Please design the piece that holds the two inner frame plates of our lifting robot apart. The plates are upright, 4 mm thick and parallel, with 40 mm between their inner faces. Measured from the plane midway between them, those faces lie at +20 and -20 mm. Each plate has one 4.5 mm hole, and the two holes share an axis square to the plates.

Outside each plate, on the same axis, stands a 10 mm round post with an M4 thread, 11 mm deep, in its end. It has to be clamped through the same hole, so that your piece and its two neighbours make one continuous strut across the chassis. When the robot is rammed from the side, take 1.6 kN along this strut. It works indoors and on dry paving. We need two a year.

The job is a strut with a thread at each end, so a plain round turned from 6061-T6 bar does it. The length is 40 mm, the gap itself, with both ends faced square because they set the plates parallel. At 10 mm across it matches the posts outside, so the plates are squeezed between equal faces.

Each end is tapped M4, 11 mm deep. An M4 x 20 stud through the 4 mm plate leaves 8 mm in this post and 8 mm in its neighbour, so it never bottoms. The tapping drills leave about 12 mm solid in the middle. Round a thread the section is 66 mm², so 1.6 kN gives 24 MPa, far below what the alloy bears. Both ends have a 0.4 mm chamfer, and the post is anodised black.

The part in build123d (millimetres):

```python
"""Spine post. Its axis is z; z = 0 is the end on the plate face at +20 mm, and z = 40 the end on the face at -20 mm."""

from collections import namedtuple
from build123d import *

UP = (Align.CENTER, Align.CENTER, Align.MIN)
Drilling = namedtuple("Drilling", "at along d depth tapped", defaults=[True])
PITCH = {3: 0.5, 4: 0.7}
TAP_RUN_OUT = 4  # pitches of drilled hole under a thread
LEAD_IN = 0.4
CASE_W = 40
POST_D, POST_THREAD = 10, 11


def turned(outside, inside=None):
    """The half section of a turned piece, from (diameter, z) rows."""
    inside = inside or [(0, outside[0][1]), (0, outside[-1][1])]
    with BuildSketch(Plane.XZ) as section:
        Polygon(*[(d / 2, z) for d, z in (*outside, *inside[::-1])], align=None)
    return section.sketch


def chamfered(d, z0, z1, by=LEAD_IN):
    """Rows of a plain round with both ends chamfered; a negative chamfer suits a bore."""
    return [(d - 2 * by, z0), (d, z0 + abs(by)), (d, z1 - abs(by)), (d - 2 * by, z1)]


def drill(drillings):
    for hole in drillings:
        with Locations(Plane(hole.at, z_dir=hole.along)):
            Cylinder(hole.d / 2, hole.depth, align=UP, mode=Mode.SUBTRACT)
            if hole.tapped:
                Cylinder((hole.d - PITCH[hole.d]) / 2, hole.depth + TAP_RUN_OUT * PITCH[hole.d], align=UP, mode=Mode.SUBTRACT)


length = CASE_W

with BuildPart() as post:
    revolve(turned(chamfered(POST_D, 0, length)), Axis.Z)
    drill([Drilling((0, 0, 0), (0, 0, 1), 4, POST_THREAD), Drilling((0, 0, length), (0, 0, -1), 4, POST_THREAD)])

result = post.part
```
